In a clockwork toy's speed regulator a small plastic lever rocks up to about 360 times a second. This part is its pivot and stands between the two side plates. Levels are in mm from the body's middle plane.

- Plate inner faces: -7.0 and +7.0.
- A tubular rivet, 2.0 in diameter, passes through both plates and this part. Closing it squeezes the part with up to 300 N, and the lever must stay free.
- The lever has a 3.0 bore and a hub from -1.0 to +6.85. It needs about 0.15 of float at each end.
- A gear's teeth pass 2.47 from the pivot's axis between levels -3.2 and -2.2.
- Indoor use, a drop of oil at assembly.
- 30,000 a year.

If the rivet pulled the plates together on the lever, the regulator would stop. This sleeve therefore runs the full 14 mm from plate to plate and takes the squeeze itself.

It is turned from brass C360 bar, which cuts to a smooth bearing surface and runs well against plastic. The 2.1 mm bore lets the rivet centre it. The upper part is 2.8 mm in diameter, which leaves the lever 0.2 mm of play. Its section there is 2.7 mm², so 300 N gives about 111 MPa, which the brass carries.

Below -1.15 the diameter steps up to 3.8 mm. The shoulder holds the lever at its level with 0.15 mm of float, and the wider foot stands squarely on the plate. At a radius of 1.9 mm the foot clears the passing gear teeth by 0.57 mm.

CAD program (CadQuery, mm):

```python
"""Pallet spacer. The pallet's stepped pivot, centred by the rivet; it takes the rivet's squeeze, so that the plates can't clamp the pallet."""

import cadquery as cq

SHEET = 0.5
HALF_WIDTH = 7.5
INSIDE = HALF_WIDTH - SHEET
END_PLAY = 0.3
PALLET_LAYER = (-1.0, 1.2)
SPACER_D = 2.8
SPACER_FOOT_D = 3.8
SPACER_SHOULDER = PALLET_LAYER[0] - END_PLAY / 2
RIVET_D = 2
RIVET_PLAY = 0.1

spacer = (
    cq.Workplane("XY", origin=(0, 0, -INSIDE))
    .circle(SPACER_FOOT_D / 2)
    .extrude(SPACER_SHOULDER + INSIDE)
    .faces(">Z")
    .workplane()
    .circle(SPACER_D / 2)
    .extrude(INSIDE - SPACER_SHOULDER)
    .faces(">Z")
    .workplane()
    .hole(RIVET_D + RIVET_PLAY)
)

result = spacer
```
